A drone's motor pod sits on the end of its arm tube. The pod's lower half is settled; we need the piece that holds the tube down into it.

Measure from the rotor's axis, inward along the arm, and from the tube's axis upward. The tube is 35 mm across with a 1.5 mm wall and ends 52 mm from the rotor's axis. The lower half cradles it from there to 93 mm, and its flat top is level with the tube's axis. That top has M3 threads at 78 and 87 mm, 24.5 mm each side of the tube. The spinning magnet ring is 88 mm across and starts 1.5 mm above the tube's axis.

The rotor pulls upward with up to 150 N. The craft has four pods and we build 400 craft a year. Keep it light, since it sits at the end of the arm.

Thrust tips the pod about the tube's end, 52 mm from the rotor. The four screws act 30.5 mm further in on average, so together they hold 150 x 52 / 30.5 = 256 N. That is little for M3, and 6061-T6 is strong enough.

The clamp is a half round with a 35 mm bore, 41 mm long, and a 2 mm wall over the tube. Its 6 mm flanges stop 0.5 mm above the lower half, so the screws close on the tube and not on each other's faces. Past the tube's end the bore is closed, which gives the tube a stop.

The end toward the motor is hollowed to a 45.5 mm radius and clears the magnet ring by 1.5 mm. Two 9 x 22 mm windows take weight out of the crown.

It is milled: first the profile along the tube, then outline, windows and holes from above. The inside corners have radii that a cutter leaves.

The model, in FreeCAD:

```python
"""Pod clamp."""

import math

import FreeCAD as App
import Part
from FreeCAD import Vector

TUBE_D = 35
CLEAR = {3: 3.4, 4: 4.5, 5: 5.5}
SIDES = (1, -1)


def pairs(points):
    """Each point on the left and on the right."""
    return [(x, side * y) for x, y in points for side in SIDES]


def outline(points):
    """The edges of an open path; a third number rounds that corner."""
    edges = []
    last = Vector(*points[0][:2], 0)
    for i, p in enumerate(points[1:], 1):
        corner = Vector(p[0], p[1], 0)
        if len(p) > 2:
            radius = p[2]
            back = (Vector(*points[i - 1][:2], 0) - corner).normalize()
            ahead = (Vector(*points[i + 1][:2], 0) - corner).normalize()
            half = back.getAngle(ahead) / 2
            reach = radius / math.tan(half)
            start, end = corner + back * reach, corner + ahead * reach
            middle = corner + (back + ahead).normalize() * (radius / math.sin(half) - radius)
            edges.append(Part.LineSegment(last, start).toShape())
            edges.append(Part.Arc(start, middle, end).toShape())
            last = end
        else:
            edges.append(Part.LineSegment(last, corner).toShape())
            last = corner
    return edges


def bored(places, d, depth):
    return [Part.makeCylinder(d / 2, depth, place - Vector(0, 0, depth)) for place in places]


def at_height(points, z):
    return [Vector(x, y, z) for x, y in points]


LEAD_IN = 0.5
POD_SEAT = 52
POD_D = 92
NECK_R = 19.5
NECK_HALF = 22.5
NECK_OUT = 93
NECK_FLARE = 30
NECK_FILLET = 5.1
FLANGE_T = 6
POD_GAP = 0.5
POD_LUG, POD_SCREWS = (18, 57), pairs([(-87, 24.5), (-78, 24.5)])
WINDOWS, WINDOW = (-80, -62), (9, 22)
CAN_D = 88


def pod_plan():
    """Seen from above: the neck that flares towards the round, and the lugs for the clamp screws."""
    end, half = POD_LUG[0] - NECK_OUT, POD_LUG[1] / 2
    root = end + half - NECK_HALF  # where the lug's slope meets the neck
    inner = -POD_D / 2 + 4

    # The flare touches both the neck's side and the round
    flare_y = NECK_HALF + NECK_FLARE
    flare_x = -math.sqrt((POD_D / 2 + NECK_FLARE) ** 2 - flare_y ** 2)
    sweep = math.asin((inner - flare_x) / NECK_FLARE)

    def on_flare(angle, side):
        return Vector(flare_x + NECK_FLARE * math.sin(angle),
                      side * (flare_y - NECK_FLARE * math.cos(angle)), 0)

    edges = outline([
        (flare_x, NECK_HALF),
        (root, NECK_HALF, NECK_FILLET),
        (end, half, 4),
        (-NECK_OUT, half, 3),
        (-NECK_OUT, -half, 3),
        (end, -half, 4),
        (root, -NECK_HALF, NECK_FILLET),
        (flare_x, -NECK_HALF),
    ])
    edges.append(Part.Arc(on_flare(0, -1), on_flare(sweep / 2, -1), on_flare(sweep, -1)).toShape())
    edges.append(Part.LineSegment(on_flare(sweep, -1), on_flare(sweep, 1)).toShape())
    edges.append(Part.Arc(on_flare(sweep, 1), on_flare(sweep / 2, 1), on_flare(0, 1)).toShape())
    return Part.Face(Part.Wire(edges))


def neck_waste():
    """Seen along the tube: what is cut from over the neck's half round and its flanges."""
    low = FLANGE_T + POD_GAP
    high = low + 30
    centre_z = low + NECK_FILLET
    centre_y = math.sqrt((NECK_R + NECK_FILLET) ** 2 - centre_z ** 2)

    def at(y, z):
        return Vector(-NECK_OUT, y, z)

    def fillet_points(side):
        """On the flange, halfway, and on the half round."""
        centre = Vector(0, side * centre_y, centre_z)
        inward = Vector(0, -side * centre_y, -centre_z).normalize()
        halfway = (inward + Vector(0, 0, -1)).normalize()
        return [at(0, 0) + centre + way * NECK_FILLET
                for way in (Vector(0, 0, -1), halfway, inward)]

    right, left = fillet_points(1), fillet_points(-1)
    edges = [
        Part.LineSegment(at(40, low), right[0]).toShape(),
        Part.Arc(*right).toShape(),
        Part.Arc(right[2], at(0, NECK_R), left[2]).toShape(),
        Part.Arc(left[2], left[1], left[0]).toShape(),
        Part.LineSegment(left[0], at(-40, low)).toShape(),
        Part.LineSegment(at(-40, low), at(-40, high)).toShape(),
        Part.LineSegment(at(-40, high), at(40, high)).toShape(),
        Part.LineSegment(at(40, high), at(40, low)).toShape(),
    ]
    return Part.Face(Part.Wire(edges))


def tube_seat():
    r = TUBE_D / 2
    profile = Part.makePolygon([
        Vector(-NECK_OUT, 0, 0),
        Vector(-POD_SEAT, 0, 0),
        Vector(-POD_SEAT, r, 0),
        Vector(-NECK_OUT + LEAD_IN, r, 0),
        Vector(-NECK_OUT, r + LEAD_IN, 0),
        Vector(-NECK_OUT, 0, 0),
    ])
    return Part.Face(profile).revolve(Vector(0, 0, 0), Vector(1, 0, 0), 360)


def window(x):
    length, width = WINDOW
    box = Part.makeBox(length, width, NECK_R + 1, Vector(x - length / 2, -width / 2, 0))
    upright = [e for e in box.Edges if e.BoundBox.ZLength > NECK_R]
    return box.makeFillet(3.1, upright)


top, waste = pod_plan(), neck_waste()
top.translate(Vector(0, 0, POD_GAP))
clamp = top.extrude(Vector(0, 0, NECK_R + 1 - POD_GAP))
clamp = clamp.cut(Part.makeCylinder(CAN_D / 2 + 1.5, NECK_R + 2))
clamp = clamp.cut(waste.extrude(Vector(NECK_OUT, 0, 0)))
clamp = clamp.cut(tube_seat())
for x in WINDOWS:
    clamp = clamp.cut(window(x))
for hole in bored(at_height(POD_SCREWS, FLANGE_T + POD_GAP), CLEAR[3], FLANGE_T):
    clamp = clamp.cut(hole)

result = clamp.removeSplitter()
Part.show(result)
```
